One side of a robot's head turns on this pin, 15 degrees each way. The head hangs on a 2 mm steel arm; take the arm's outer face as datum. The bearing's inner ring starts 10.1 mm inward from there and is 6 mm wide with an 8 mm bore. On the way the pin passes through a 17 mm hole in a fixed cheek and must not touch it. You may choose the hole in the arm and its screw pattern; M3 clinch nuts can go on the arm's inner face. Outside the arm there are 6 mm to a cover, screw heads included. A sideways push on the head can load the bearing with 220 N across the axis and 50 N along it. The pin is pressed into the bearing once. 200 a year, indoors.

The arm is too thin to hold a pin by itself, so the pin gets a flange. It is 29 mm across and 3 mm thick, and lies on the arm's outer face with three M3 screws on an 11 mm radius. Their heads add under 2 mm, so the whole stays within the 6 mm.

A pilot of 9.96 mm centres it in a reamed 10 mm hole and runs on through the cheek's 17 mm hole with 3.5 mm of clearance all round. It ends in a shoulder at 10.1 mm, against the inner ring. The 8 mm journal goes 7 mm further, 1 mm past the bearing. The model draws it the same size as the bore; for the press it is turned to j6, +0.007/−0.002 mm.

Strength isn't the limit: 220 N at 13 mm from the flange gives 2.9 N·m, or 30 MPa in the pilot. Bearing and shoulder set the sizes. All of it is round about one axis, so it is turned, in 303 stainless, which cuts freely and needs no plating on the bearing seat.

The model, in FreeCAD:

```python
"""Stub axle. z = 0 is the face of the flange that bears on the arm's outer face; z points inward, to the bearing."""

import math
import FreeCAD as App
import Part
from FreeCAD import Vector

EDGE = 0.5
SHEET_T = 2  # thickness of the arm and of the cheek
YOKE_X = 35
ARM_X = 41
BEARING = (8, 19, 6)
STUB_PILOT, STUB_FLANGE, STUB_SCREW_R = 10, (29, 3), 11


def sin(degrees):
    return math.sin(math.radians(degrees))


def cos(degrees):
    return math.cos(math.radians(degrees))


def drill(part, d, places, way=(0, 0, 1), depth=20):
    """Holes in the part being built, from each place along one way."""
    return part.cut([Part.makeCylinder(d / 2, depth, Vector(*p), Vector(*way)) for p in places])


def ring_of(count, radius, x=0, y=0, start=0):
    return [(x + radius * cos(start + 360 * k / count), y + radius * sin(start + 360 * k / count)) for k in range(count)]


def turned(profile):
    """A round piece from its half section: radius, z."""
    points = [Vector(r, 0, z) for r, z in profile]
    face = Part.Face(Part.makePolygon(points + points[:1]))
    return face.revolve(Vector(0, 0, 0), Vector(0, 0, 1), 360)


CHEEK_X = YOKE_X - SHEET_T
STUB_HOLES = ring_of(3, STUB_SCREW_R, start=90)
STUB_REACH = ARM_X + SHEET_T - CHEEK_X + 0.1

(flange_d, flange_t), journal, pilot, end = STUB_FLANGE, BEARING[0] / 2, STUB_PILOT / 2 - 0.02, STUB_REACH + BEARING[2] + 1
stub = turned([(0, -flange_t), (flange_d / 2 - EDGE, -flange_t), (flange_d / 2, EDGE - flange_t), (flange_d / 2, 0), (pilot, 0), (pilot, STUB_REACH - 0.3),
               (pilot - 0.3, STUB_REACH), (journal, STUB_REACH), (journal, end - EDGE), (journal - EDGE, end), (0, end)])
stub = drill(stub, 3.4, [(x, y, -flange_t - 1) for x, y in STUB_HOLES], depth=flange_t + 2)

result = stub
Part.show(result)
```
